Please design the sheet for a servo motor's stator core. The stack is 100 mm long; at 12,000 motors a year that is 1.2 km of stack.

All sizes are about the motor axis. The stack sits in a shrunk-on aluminium housing bored to 105.82 mm. Inside it turns an eight-pole magnet rotor, 51 mm across, at 3000 rpm. There are twelve coils, one to a tooth. Each needs about 67 mm² of winding room on either side of its tooth, besides 0.5 mm insulation, and grows to 22.4 mm wide near the yoke. The wire is laid in neat layers by a nozzle that needs 4 mm between full coils.

Moulded end caps have to be located on every tooth, and a fixture must be able to clock the finished stack in its housing. The magnets give about 0.86 T in the air gap.

The field alternates at 3000/60 × 4 = 200 Hz, so the core is built from 0.5 mm M400-50A, 200 sheets to the stack. A progressive die suits 2.4 million sheets a year.

In a closed ring the coils nearly touch, and no nozzle would pass. The sheet is therefore a chain of twelve teeth on eleven hinges 0.55 mm thick. Opened straight, it leaves over 4 mm between full coils. Rolled shut, it is welded in a groove at the twelfth joint, where a small tongue lines up the ends.

The 52.5 mm bore leaves a 0.75 mm air gap. Each tooth gathers the flux of 13.7 mm of bore into 8 mm, about 1.5 T. The outside is 106 mm, for 0.18 mm of nominal shrink fit.

Oblong 4 × 2 mm holes behind the teeth take the caps' pegs, where the yoke carries least flux. Three round notches in the back clock the stack.

The model, in FreeCAD:

```python
"""Lamination. A chain of twelve tooth segments on eleven thin hinges. The stack is opened out straight for winding, which leaves 4.9 between full coils for the nozzle;
it is then rolled shut and welded along its twelfth joint. By the three notches in its back a fixture clocks it to the housing's dowel holes."""

import math
import FreeCAD as App
import Part
from FreeCAD import Vector

STATOR_D = 106
TEETH, STATOR_BORE, SHEET_T = 12, 52.5, 0.5
TOOTH_W, SHOE_R, YOKE_R, SLOT_MOUTH, SLOT_R = 8, 28.2, 44, 3, 0.5
HINGE_T, HINGE_RELIEF, TONGUE_R, TONGUE_H, WELD_GROOVE_D = 0.55, (3, 1.2), 48.5, 0.8, 2.5
SHEAR_W = 0.01  # the joints of the yoke are sheared without a gap, and drawn this wide
PEG_R = 46.3
PEG_HOLE = (4, 2)
MARK_D = 3
TOOTH_STEP = 360 / TEETH
CUT_Z, CUT_H = -1, SHEET_T + 2  # the cutters stand out of the sheet on both sides


def polar(radius, angle):
    return radius * math.cos(math.radians(angle)), radius * math.sin(math.radians(angle))


def lean(length, angle):
    return length * math.tan(math.radians(angle))


def turned(point, angle):
    """A corner (x, y) or (x, y, radius), turned about the origin."""
    c, s = polar(1, angle)
    return (point[0] * c - point[1] * s, point[0] * s + point[1] * c, *point[2:])


def prism(edges):
    return Part.Face(Part.Wire(edges)).extrude(Vector(0, 0, CUT_H))


def outline(corners):
    """A cutter with a closed outline through corners (x, y) or (x, y, radius)."""
    points = [Vector(c[0], c[1], CUT_Z) for c in corners]
    bends = []
    for i, corner in enumerate(corners):
        p = points[i]
        if len(corner) < 3:
            bends.append((p,))
            continue
        radius = corner[2]
        a = (points[i - 1] - p).normalize()
        b = (points[(i + 1) % len(points)] - p).normalize()
        half = a.getAngle(b) / 2
        reach = radius / math.tan(half)
        middle = (a + b).normalize() * (radius / math.sin(half) - radius)
        bends.append((p + a * reach, p + middle, p + b * reach))
    edges = []
    for i, bend in enumerate(bends):
        edges.append(Part.LineSegment(bends[i - 1][-1], bend[0]).toShape())
        if len(bend) == 3:
            edges.append(Part.Arc(*bend).toShape())
    return prism(edges)


def cross_slot(radius, length, width):
    """A cutter for a round-ended slot on the x axis, long side across it."""
    low, high, y = radius - width / 2, radius + width / 2, (length - width) / 2
    a, b = Vector(high, -y, CUT_Z), Vector(high, y, CUT_Z)
    c, d = Vector(low, y, CUT_Z), Vector(low, -y, CUT_Z)
    return prism([
        Part.LineSegment(a, b).toShape(),
        Part.Arc(b, Vector(radius, length / 2, CUT_Z), c).toShape(),
        Part.LineSegment(c, d).toShape(),
        Part.Arc(d, Vector(radius, -length / 2, CUT_Z), a).toShape(),
    ])


def around(shape, angles):
    """Copies of a shape, turned about the stator's axis."""
    return [shape.rotated(Vector(0, 0, 0), Vector(0, 0, 1), angle) for angle in angles]


SLOT_ANGLES = [90 + TOOTH_STEP * (k + 0.5) for k in range(TEETH)]
TOOTH_ANGLES = [90 + TOOTH_STEP * k for k in range(TEETH)]
WELD_ANGLE, *HINGE_ANGLES = SLOT_ANGLES
MARK_ANGLES = TOOTH_ANGLES[2::4]
SLOT_APEX = YOKE_R / polar(1, TOOTH_STEP / 2)[0]
HINGE_R = STATOR_D / 2 - HINGE_T - HINGE_RELIEF[1] / 2


def slot_side(u, off):
    """How far from a tooth's middle, at u from the axis, a line lies that keeps off from the middle of the slot."""
    return lean(u, TOOTH_STEP / 2) - off / polar(1, TOOTH_STEP / 2)[0]


def slot_corners():
    wall = [(SHOE_R, slot_side(SHOE_R, SLOT_MOUTH / 2), 0.3), (SHOE_R, TOOTH_W / 2, SLOT_R), (YOKE_R, TOOTH_W / 2, SLOT_R)]
    side = [(STATOR_BORE / 2 - 1, -SLOT_MOUTH / 2, 0.3), *(turned(corner, -TOOTH_STEP / 2) for corner in wall)]
    return [*side, (SLOT_APEX, 0, SLOT_R), *((x, -y, r) for x, y, r in reversed(side))]


def yoke_joint(angle):
    """The line on which the yoke is sheared behind a slot: up to a hinge, or, with a tongue, right through to the weld."""
    if angle in HINGE_ANGLES:
        return [(SLOT_APEX - 0.2, 0), (HINGE_R - 0.4, 0)]
    return [(SLOT_APEX - 0.2, 0), (TONGUE_R - 1.5 * TONGUE_H, 0), (TONGUE_R, TONGUE_H), (TONGUE_R + 1.5 * TONGUE_H, 0), ((STATOR_D - WELD_GROOVE_D) / 2 + 0.1, 0)]


# The seams of the ring lie in the weld groove and in the mouth of its slot
ring = Part.makeCylinder(STATOR_D / 2, SHEET_T)
ring = ring.cut(Part.makeCylinder(STATOR_BORE / 2, CUT_H, Vector(0, 0, CUT_Z)))
sheet = ring.rotated(Vector(0, 0, 0), Vector(0, 0, 1), WELD_ANGLE)

cutters = around(outline(slot_corners()), SLOT_ANGLES)
cutters += around(cross_slot(PEG_R, *PEG_HOLE), TOOTH_ANGLES)
cutters += around(Part.makeCylinder(MARK_D / 2, CUT_H, Vector(STATOR_D / 2, 0, CUT_Z)), MARK_ANGLES)
cutters += around(Part.makeCylinder(WELD_GROOVE_D / 2, CUT_H, Vector(STATOR_D / 2, 0, CUT_Z)), [WELD_ANGLE])
cutters += around(cross_slot(HINGE_R, *HINGE_RELIEF), HINGE_ANGLES)
for angle in SLOT_ANGLES:
    joint = outline([(x, y + side * SHEAR_W / 2) for side in (1, -1) for x, y in yoke_joint(angle)[::side]])
    cutters += around(joint, [angle])

result = sheet.cut(cutters)
Part.show(result)
```
